- Job: on a rail robot, carry the middle of a cross rod that ties two spring-loaded arms. The rod must slide 18 mm each way, stop there, and not turn.
- Datum: the deck's top, Z = 0; Y = 0 in the robot's middle.
- Deck: 6 mm thick, with one 6.6 mm hole at Y = 0, reached from below.
- Rod: 8 mm, along Y at Z = 56. A 3 mm pin, 14 long, crosses its middle level and square to it. The pin is fitted after the rod is in place.
- Room: the arms come to 23.4 mm from the middle on either side above Z = 36. A rail passes at Z = 75.
- Load: up to 200 N along the rod if one spring breaks.
- Coal dust and splashing water.
- 100 a year.

The guide is a T: a 16 x 16 mm stem under a head 45 mm long and 20 high. An 8.5 mm hole through the head's length lets the 8 mm rod slide with dust about.

The pin runs in a slot 3.6 mm high and 39 long. That lets the 3 mm pin move 18 mm each way, stops it at the ends and keeps the rod from turning. The slot goes right through the 16 mm thickness, so the pin can be driven in from the side. It leaves 3 mm of metal at each end, and the head still clears the arms by 0.9 mm.

At the foot, 200 N × 56 mm on a 16 mm square gives 16 MPa, so 6061 is ample. One M6 thread, 14 deep, takes the screw from below. Corners of 5 mm radius join stem and head. The outline and slot are milled from a block; the long hole and the thread are made in a jig.

The part in build123d (millimetres):

```python
"""Rod guide. Drawn flat, as (Y, Z). The tie rod slides in its head, and the rod's pin in the slot."""

import math
from build123d import *

WHEELBASE = 260
GUIDE_X = 42
GUIDE_PLAY = 0.5
ARM_L = 50
ARM_TAIL = 86
LEAST_CURVE = 1000  # the track's least radius in plan
WEB_SHIFT = ((WHEELBASE / 2) ** 2 + GUIDE_X ** 2) / (2 * LEAST_CURVE) + GUIDE_PLAY
ARM_SWING = math.ceil(math.degrees(math.asin(WEB_SHIFT / ARM_L)))
TIE_Z = 56
TIE_PIN = 3
TIE_FLOAT = round(ARM_TAIL * math.sin(math.radians(ARM_SWING)))
PITCH = {2.5: 0.45, 3: 0.5, 4: 0.7, 5: 0.8, 6: 1, 8: 1.25, 10: 1.5}
X, Y, Z = Vector(1, 0, 0), Vector(0, 1, 0), Vector(0, 0, 1)
UNDER = (Align.CENTER, Align.CENTER, Align.MAX)


def at(x=0, y=0, z=0, way=Z):
    """A place whose own z points along way."""
    return Plane((x, y, z), x_dir=Y if abs(way.X) > 0.9 else X, z_dir=way).location


def drill(places, d, depth):
    with Locations(*places):
        Cylinder(d / 2, depth, align=UNDER, mode=Mode.SUBTRACT)


def tap(places, d, depth):
    """A blind thread, drilled three pitches deeper."""
    drill(places, d, depth)
    drill(places, d - PITCH[d], depth + 3 * PITCH[d])


GUIDE_T, GUIDE_HEAD = 16, (2 * TIE_FLOAT + 9, 20)

with BuildPart() as part:
    with BuildSketch() as outline:
        Rectangle(GUIDE_T, TIE_Z, align=(Align.CENTER, Align.MIN))
        with Locations((0, TIE_Z)):
            Rectangle(*GUIDE_HEAD)
        fillet([v for v in outline.vertices() if v.Y > 1 and abs(v.X) < GUIDE_T / 2 + 0.1], 5)
        with Locations((0, TIE_Z)):
            SlotCenterToCenter(2 * TIE_FLOAT - 0.6, TIE_PIN + 0.6, mode=Mode.SUBTRACT)
    extrude(amount=GUIDE_T)
    drill([at(GUIDE_HEAD[0] / 2, TIE_Z, GUIDE_T / 2, X)], 8.5, GUIDE_HEAD[0])
    tap([at(0, 0, GUIDE_T / 2, -Y)], 6, 14)

result = part.part
```
